Four folding arms of a quadcopter each hinge on a fixed half set in the body; 1,600 of these halves are needed a year, and one design should serve every corner. Along the arm's axis, x = 0 is the face where the halves meet, outward positive. The body offers a 25 mm bore, 24.5 mm deep, from x = −39 inward, with an M3 locking screw from below at x = −46 (front) or −56 (rear). The fixed half sits rolled by 8° or 172° at the front, −20° or 200° at the rear. The moving half has an ear 8 mm wide and 5.5 mm in radius on a 5 mm pin at y = 8.5, and folds 108° toward +y. A locking sleeve wedges on a cone, 37.4 mm across at x = −20 and 35 mm at x = −10. A cable liner needs a 10 mm hole at y = −4.5. The front rotors lift 60 N at x = 293.

The rotor puts 60 × 0.332 = 20 N m on the root where it enters the body. I turn the part from 7075-T6 and then mill the hinge. The root is 24.94 mm outside, which leaves a glue film in the 25 mm bore, and 22 mm inside. Its section modulus of 600 mm³ gives 33 MPa.

The front face is flat up to the pin and bevelled at 54° beyond it. The flat stops the arm when it is open, and the bevel stops it at 108°. An 8.2 mm slot takes the ear, and the pin is pressed into a 4.98 mm hole. The 7° cone is turned in the same setting as the root, so the locked arm lines up with its bore.

To suit all corners, the root has four 3.1 mm seats for the locking screw, one for each roll angle. Whichever seat the screw enters clocks the hinge.

CAD program (CadQuery, mm):

```python
"""Hinge fork."""

import math
import cadquery as cq

FRONT_LIFT, REAR_LIFT = 8, -20  # lean of the hinge pins: the front arms fold over the rear ones
FOLD = 108
PRESS = 0.02
HINGE_D = 35
PIN_Y = 8.5
PIN_D = 5
EAR_R, EAR_W, EAR_FILLET, EAR_POCKET = 5.5, 8, 2.6, (7.6, 0.3)
WAY_D = 10
WAY_Y = -4.5
STUB_X, ROOT_D, ROOT_L, ROOT_BORE, NECK_D = 39, 25, 24, 22, 28
ROOT_SCREW_X = (-46, -56)
ROOT_SCREW_SEAT = 3.1
SLEEVE_X = -20
CONE_X, CONE_R = -10, 18.7  # the cone rises from here to this radius at the sleeve's mouth; at 7 degrees it locks itself
HINGE_WEB, NECK_ROOM = 10, (12.8, -36)  # from the joint face to the floor of each half's bore; radius and start of the fork's undercut

ROOT_R = ROOT_D / 2 - 0.03
ROOT_END = -STUB_X - ROOT_L
FORK = [  # (x, radius)
    (-HINGE_WEB, NECK_ROOM[0]),
    (NECK_ROOM[1], NECK_ROOM[0]),
    (NECK_ROOM[1], ROOT_BORE / 2),
    (ROOT_END + 0.3, ROOT_BORE / 2),
    (ROOT_END, ROOT_BORE / 2 + 0.3),
    (ROOT_END, ROOT_R - 0.6),
    (ROOT_END + 0.6, ROOT_R),
    (-STUB_X, ROOT_R),
    (-STUB_X, NECK_D / 2 - 0.3),
    (-STUB_X + 0.3, NECK_D / 2),
    (SLEEVE_X - 2, NECK_D / 2),
    (SLEEVE_X, CONE_R),
    (CONE_X, HINGE_D / 2),
    (EAR_R + 0.5, HINGE_D / 2),
    (EAR_R + 0.5, 0),
    (-HINGE_WEB, 0),
]

ARM_HANDS = (1, -1, -1, 1)  # 1: the arm folds anticlockwise and its rotor turns clockwise
ROLLS = [lift if hand > 0 else 180 - lift for lift, hand in zip((FRONT_LIFT, FRONT_LIFT, REAR_LIFT, REAR_LIFT), ARM_HANDS)]


def knuckle():
    """The plan of the fork's hinge half: its ear round the pin, the open stop and the bevel that stops the fold."""
    far = 30
    bevel_x = -(far - PIN_Y) * math.tan(math.radians(FOLD / 2))
    base = cq.Workplane("XY", origin=(0, 0, -far))
    ear = base.moveTo(0, PIN_Y).circle(EAR_R).extrude(2 * far)
    return (
        base.polyline([(0, -far), (0, PIN_Y), (bevel_x, far), (-70, far), (-70, -far)])
        .close()
        .extrude(2 * far)
        .union(ear)
        .edges("|Z")
        .filter(lambda e: e.Center().x < 1 and abs(math.hypot(e.Center().x, e.Center().y - PIN_Y) - EAR_R) < 1e-4)
        .fillet(EAR_FILLET)
    )


fork = cq.Workplane("XY").polyline(FORK).close().revolve(360, (0, 0, 0), (1, 0, 0))
fork = fork.intersect(knuckle())

pocket_y = EAR_POCKET[1] - 3
pocket = (
    cq.Workplane("XY", origin=(-EAR_POCKET[0], pocket_y, 0))
    .box(EAR_POCKET[0] + 10, 25 - pocket_y, EAR_W + 0.2, centered=(False, False, True))
    .edges("|X")
    .fillet(3)
)
fork = fork.cut(pocket)

way = cq.Workplane("YZ", origin=(-HINGE_WEB, WAY_Y, 0)).circle(WAY_D / 2).extrude(HINGE_WEB)
pin = cq.Workplane("XY", origin=(0, PIN_Y, -20)).circle((PIN_D - PRESS) / 2).extrude(40)
fork = fork.cut(way).cut(pin)

for k, roll in enumerate(ROLLS):  # the root screw's tip enters one of these and clocks the fork, whichever corner it is fitted to
    angle = math.radians(roll)
    screw = cq.Plane(origin=(ROOT_SCREW_X[k // 2], 0, 0), xDir=(1, 0, 0), normal=(0, -math.sin(angle), -math.cos(angle)))
    seat = (
        cq.Workplane(screw)
        .workplane(offset=ROOT_BORE / 2 - 1)
        .circle(ROOT_SCREW_SEAT / 2)
        .extrude(ROOT_D / 2 - ROOT_BORE / 2 + 1)
    )
    fork = fork.cut(seat)

result = fork
```
